- A pair of these spans a tracked carrier's hull and supports the electronics tray, which is lifted out from above for service.
- Each rests on two steel posts, 20 mm square, with an M6 thread in the top at 227.5 mm either side of the middle. The hull's walls are 475 mm apart.
- Tray: 3 mm aluminium, about 5 kg with its equipment, shared by both. It is held from above by M6 × 12 screws, 129 mm either side of the middle. These are undone often, and nobody can reach a nut underneath.
- Rough ground: allow five times the weight.
- Yearly need: 120.

Strength hardly matters here. Half of 5 kg at five times its weight is about 125 N, and a bar 20 wide and 12 high carries that over 455 mm at some 13 MPa. What sets the section is the thread for the tray.

I take 6061-T6 flat bar, saw it to 473 so that it drops between the walls with 1 mm at each end, and drill and tap it in a jig. With 12 mm of depth the tray's screws find 9 mm of thread in aluminium, one and a half diameters, and no nut is needed. 

The 20 mm width matches the posts. Plain 7 mm holes at the ends take long M6 screws down into them and forgive a little error in the welded hull.

The model, in CadQuery:

```python
"""Tray bearer."""

import cadquery as cq

TUB_T = 2.5
TUB_HALF = 240
TUB_IN = TUB_HALF - TUB_T
POST = 20
POST_Y = TUB_IN - POST / 2
SPAN_HALF = TUB_IN - 1
BEARER, TRAY_SCREW_Y = (20, 12), 129
SIDES = (-1, 1)  # right, left
BEARER_HOLES = [(0, s * TRAY_SCREW_Y) for s in SIDES]

result = (
    cq.Workplane("XY")
    .box(BEARER[0], 2 * SPAN_HALF, BEARER[1], centered=(True, True, False))
    .faces(">Z")
    .workplane(origin=(0, 0, 0))
    .pushPoints([(0, s * POST_Y) for s in SIDES])
    .hole(7)
    .faces(">Z")
    .workplane(origin=(0, 0, 0))
    .pushPoints(BEARER_HOLES)
    .hole(6)
)
```
